- Carries a robot's control units across the front of its frame; 400 a year.
- Datum: robot's centre, front is -y.
- Rests on two beams, 12 wide, with tops at height 146. Their M5 threads are at x ±291, y -335 and -468.
- Three cased units, 1.65 kg in all, on M5 screws at y -420: x -265 and -195, -179 and -85, -68 and 96. They are fitted and removed from above.
- Circuit board on four M3 supports at x 135 and 245, y -420 and -352.
- A 12 mm grease fitting at x -268, y -339.
- Below, a hood reaches height 131 and moving castor plates reach 134. Outside the beams, from x ±300, the arms that carry these plates rise to 140.
- The front cover's inside is at about y -530, rounded at the corners. The cover slides on from the front, and its stop switch reaches in over the tray to y -452, at x 176 to 196, with its underside at height 168.

Span is the difficulty: 582 mm between screws, with hardly any depth below. A flat 3 mm sheet carrying 17 N in the middle would sag 17 x 582³ / (48 x 70,000 x 365) = 2.7 mm. One flange along the front edge, turned up to 20 mm, stiffens the section about seventeenfold. It takes no room from the moving parts underneath. Its top, at height 166, leaves 2 mm for the stop switch to pass over it, so it goes no higher.

The tray is 606 mm wide, to cover both beams, and is laser cut from 5052, which bends without cracking and needs no coating.

No one can hold nuts under it once it is in place, so the sheet has 6.4 mm holes for pressed-in M5 nuts and 4.2 mm holes for the board's standoffs. The units can then be wired on the bench and the tray dropped in whole.

CAD program (CadQuery, mm):

```python
"""Electronics tray. x and y are the robot's; z = 0 is the tray's underside, at height 146 above the floor."""

import cadquery as cq

CLEAR = {3: 3.2, 5: 5.5, 6: 6.6, 8: 9, 10: 11}
BEAM_OUT, BEAM_T = 297, 12
BEAM_IN = BEAM_OUT - BEAM_T
BULKHEAD_AT = (-268, -339)
BULKHEAD_HOLE = 12.5
SHELF_T = 3
SHELF_W = 606
SHELF_SCREWS_Y = (-335, -468)
SHELF_LINE = [(-325, SHELF_T / 2), (-487, SHELF_T / 2), (-487, 20)]
CLINCH_HOLE = 6.4
STANDOFF_D = 4.2
FOOT_L = 14
UNITS_Y = -420
CONVERTER, CONVERTER_X = (56, 110, 35), -230
SAFETY, SAFETY_X = (80, 110, 45), -132
COMPUTER, COMPUTER_X = (150, 110, 45), 14
BOARD_AT = (190, -386)
BOARD_HOLES = (110, 68)


def four(width, length, x=0, y=0):
    return [(x + i * width / 2, y + j * length / 2) for i in (-1, 1) for j in (-1, 1)]


def two(width, x=0, y=0):
    return [(x - width / 2, y), (x + width / 2, y)]


def feet(size, x=0, y=0):
    return two(size[0] + FOOT_L, x, y)


SHELF_NUTS = feet(CONVERTER, CONVERTER_X, UNITS_Y) + feet(SAFETY, SAFETY_X, UNITS_Y) + feet(COMPUTER, COMPUTER_X, UNITS_Y)
SHELF_HOLES = [p for y in SHELF_SCREWS_Y for p in two(BEAM_IN + BEAM_OUT, 0, y)]


def bent_section(line, t):
    """Section of a sheet along its middle line, bent at an inside radius of one thickness."""
    (front, middle), (back, _), (_, top) = line
    under, over = middle - t / 2, middle + t / 2
    outside, inside = back - t / 2, back + t / 2
    return (
        cq.Workplane("YZ")
        .moveTo(front, under)
        .lineTo(outside + 2 * t, under)
        .radiusArc((outside, under + 2 * t), 2 * t)
        .lineTo(outside, top)
        .lineTo(inside, top)
        .lineTo(inside, over + t)
        .radiusArc((inside + t, over), -t)
        .lineTo(front, over)
        .close()
    )


tray = bent_section(SHELF_LINE, SHELF_T).extrude(SHELF_W / 2, both=True)
top_face = cq.Workplane("XY", origin=(0, 0, SHELF_T))
for places, d in ((SHELF_HOLES, CLEAR[6]), (SHELF_NUTS, CLINCH_HOLE), (four(*BOARD_HOLES, *BOARD_AT), STANDOFF_D), ([BULKHEAD_AT], BULKHEAD_HOLE)):
    tray = tray.cut(top_face.pushPoints(places).circle(d / 2).extrude(-SHELF_T))

result = tray
```
